A pedal-operated floor brake needs a crank that turns its 22 mm shaft's motion into a downward press on a beam. It turns 75°, from 5° past bottom dead centre, and must move its roller at least 20 mm vertically. The roller is a bought cam follower with a 10 mm stud, 23 mm long and threaded M10 × 1 at its end; it bears 1,200 N. Between the beam and the shaft's bracket there are 24 mm along the shaft, and the base casting lies 18 mm above the shaft axis. The shaft has a 6 mm cross hole 12 mm from the beam's face, square to the crank's throw, and the pedal puts up to 11 N·m into it. The yearly need is 30.

Stroke sets the throw. At 35 mm the roller moves 35 × (cos 5° − cos 70°) = 22.9 mm, which leaves some margin over the 20 mm asked.

The crank is milled from C45 flat bar, because it holds both a loaded stud and a pinned shaft. It is 23 mm thick: the whole stud is supported, and 0.5 mm of play remains on each side in the 24 mm gap.

Both ends are 34 mm round. That leaves 1 mm under the casting and a 6 mm wall round the shaft bore. A 6 mm pin through the hub carries the torque: 11 N·m across 22 mm is 500 N at each shear plane, or 18 MPa.

The stud's hole is tapped from behind and reamed from the front, so the plain shank takes the roller's load and the thread only holds it in.

CAD program (build123d, mm):

```python
"""Crank. The origin lies on the shaft's axis, in the crank's front face, 0.5 mm from the beam; Z runs along the shaft to the bracket, X to the roller's stud."""

from build123d import *

LEAD = 0.5  # lead-in chamfer on shafts and bores
PEDAL_Z = 105
PEDAL_X = 308
PEDAL_W = 44
PEDAL_SHAFT_D = 22
PEDAL_SET = -20
CRANK_R, CRANK_T, CRANK_HUB_D, PAST_CENTRE = 35, 23, 34, 5
CRANK_PIN_D = 10
FEET_X = 135
BRAKE_BEAM_T = 12
CRANK_PLAY = 0.5
UP = (0, 0, 1)
FRONT = (0, -1, 0)
BACK = (0, 1, 0)
HANGING = (Align.CENTER, Align.CENTER, Align.MAX)


def spot(x, y, z, way=UP):
    """A place on a face; its Z points out of the face."""
    return Plane((x, y, z), z_dir=way).location


def seen_from(frame, places):
    return [frame.inverse() * place for place in places]


def raised(places, by):
    return [place * Pos(0, 0, by) for place in places]


ALONG_X = Plane.YZ.location
CRANK_X = FEET_X + BRAKE_BEAM_T / 2 + CRANK_PLAY
PEDAL_SHAFT = Pos(CRANK_X, 0, PEDAL_Z) * ALONG_X
CRANK = PEDAL_SHAFT * Rot(0, 0, -90 - PAST_CENTRE)
PEDAL = Pos(PEDAL_X, 0, PEDAL_Z) * ALONG_X * Rot(0, 0, PEDAL_SET)
PEDAL_PINS = [PEDAL * spot(0, 0, PEDAL_W / 2, BACK), CRANK * spot(0, 0, CRANK_T / 2, FRONT)]  # on the shaft's axis


def drill(places, d, depth):
    with Locations(*places):
        Cylinder(d / 2, depth, align=HANGING, mode=Mode.SUBTRACT)


def seat(places, d, depth):
    """A bore with its lead-in."""
    drill(places, d, depth)
    with Locations(*places):
        Cone(d / 2 - 0.1, d / 2 + LEAD, LEAD + 0.1, align=HANGING, mode=Mode.SUBTRACT)


with BuildPart() as crank:
    with BuildSketch():
        with Locations((CRANK_R / 2, 0)):
            SlotCenterToCenter(CRANK_R, CRANK_HUB_D)
    extrude(amount=CRANK_T)
    seat([Pos(0, 0, CRANK_T)], PEDAL_SHAFT_D, CRANK_T)
    drill([Pos(CRANK_R, 0, CRANK_T)], CRANK_PIN_D, CRANK_T)  # reamed for the stud, and M10 x 1 behind
    drill(raised(seen_from(CRANK, PEDAL_PINS[1:]), CRANK_HUB_D / 2), 6, CRANK_HUB_D)

result = crank.part
```
